A robot's elbow is bridged by a loop of four cables in a 13 mm sleeve, gripped once on each link; each robot needs a stay at both ends, 400 a year, and one part number is wanted. Both links offer a flat face with two M4 threads 16 mm apart, 36 mm to the side of the link's centre line. The sleeve must cross above that centre line, 23 mm off the face, at a slope of 50° to the face on one link and 20° on the other. On the second link the face is cut away within 30 mm of the centre line. The sleeve is held by a saddle with two M4 screws 25 mm apart across it, whose seat lies 8 mm from the sleeve's middle. The loop pulls lightly, 20 N at most.

One angle can serve both links if only the saddle turns. I cut it by laser from 3 mm stainless 304, 28 mm wide, and bend it once into a foot of 34 mm and a leg of 40 mm.

The saddle sits on the leg's outer side, so that side stands 8 mm from the centre line and the foot's two holes lie 36 - 8 = 28 mm behind it. The foot spans the gap on the second link and rests on the metal beyond it.

The leg has two pairs of M4 threads about one centre, 23 mm up: one pair for 50°, the other for 20°. Between neighbouring threads 2.5 mm of metal remains, enough for a light pull. The lowest thread starts only 2.3 mm above the bend, which would pull a hole cut beforehand oval, so the laser leaves that one out and it is drilled and tapped after bending. The fitter picks the pair for each link, so the assembly sheet must say which. The free corners are rounded by 4 mm to spare the sleeve.

The part in build123d (millimetres):

```python
"""Elbow stay. x = 0 is the leg's outer side, with the link's centre line at x = 8; z = 0 is the link's face. Link one carries it upside down."""

import math
from types import SimpleNamespace as Sizes
from build123d import *

CLEAR = {3: 3.4, 4: 4.5, 5: 5.5, 6: 6.6}
SLEEVE_D = 13
SADDLE = Sizes(w=12, wall=1.5, ear=4.5)  # ear: from its wall to a screw, and from there to its end
STAY = Sizes(t=3, bend=4, corner=4, tap=8)
ELBOW_STAY = Sizes(x=(80, 130), w=28, foot=34, leg=40, holes=[(-28, y) for y in (-8, 8)], d=SLEEVE_D,
                   inside=False, saddle_z=23, slopes=(50, 20))  # the elbow's loop leaves link one steeply downward, and rises gently through link two's window
DOWN = (Align.CENTER, Align.CENTER, Align.MAX)


def turned(angle, x=0.0, y=0.0, z=0.0):
    return Location((x, y, z), (0, 0, angle))


def on(z, points):
    """Places on an upper face."""
    return [Location((x, y, z)) for x, y in points]


def drilled(d, depth):
    Cylinder(d / 2, depth, align=DOWN, mode=Mode.SUBTRACT)


def saddle_holes(d):
    return [(0, s * (d / 2 + SADDLE.wall + SADDLE.ear)) for s in (-1, 1)]


def saddle_seats(stay):
    """Where a saddle lies on an angle stay's leg, for each slope; x runs along the cables."""
    face, out = (-STAY.t, -1) if stay.inside else (0, 1)
    return [Plane((face, 0, stay.saddle_z), x_dir=(0, math.cos(a), math.sin(a)), z_dir=(out, 0, 0)).location for a in map(math.radians, stay.slopes)]


def saddle_threads(stay):
    return [seat * place for seat in saddle_seats(stay) for place in on(0, saddle_holes(stay.d))]


def stay_flap(length, w):
    """From x = 0 to an end with round corners."""
    with BuildSketch() as flap:
        Rectangle(length, w, align=(Align.MIN, Align.CENTER))
        fillet(flap.vertices().group_by(Axis.X)[-1], STAY.corner)
    return flap.sketch


stay = ELBOW_STAY

outer = STAY.t + STAY.bend
with BuildPart() as angle:
    extrude(turned(180, -outer) * stay_flap(stay.foot - outer, stay.w), STAY.t)
    with BuildSketch(Plane.YZ.offset(-outer)):
        Rectangle(stay.w, STAY.t, align=(Align.CENTER, Align.MIN))
    revolve(axis=Axis((-outer, 0, outer), (0, -1, 0)), revolution_arc=90)
    extrude(Plane((0, 0, outer), x_dir=(0, 0, 1), z_dir=(-1, 0, 0)) * stay_flap(stay.leg - outer, stay.w), STAY.t)
    with Locations(on(STAY.t, stay.holes)):
        drilled(CLEAR[4], STAY.t)
    with Locations(saddle_threads(stay)):
        drilled(4, STAY.t)

result = angle.part
```
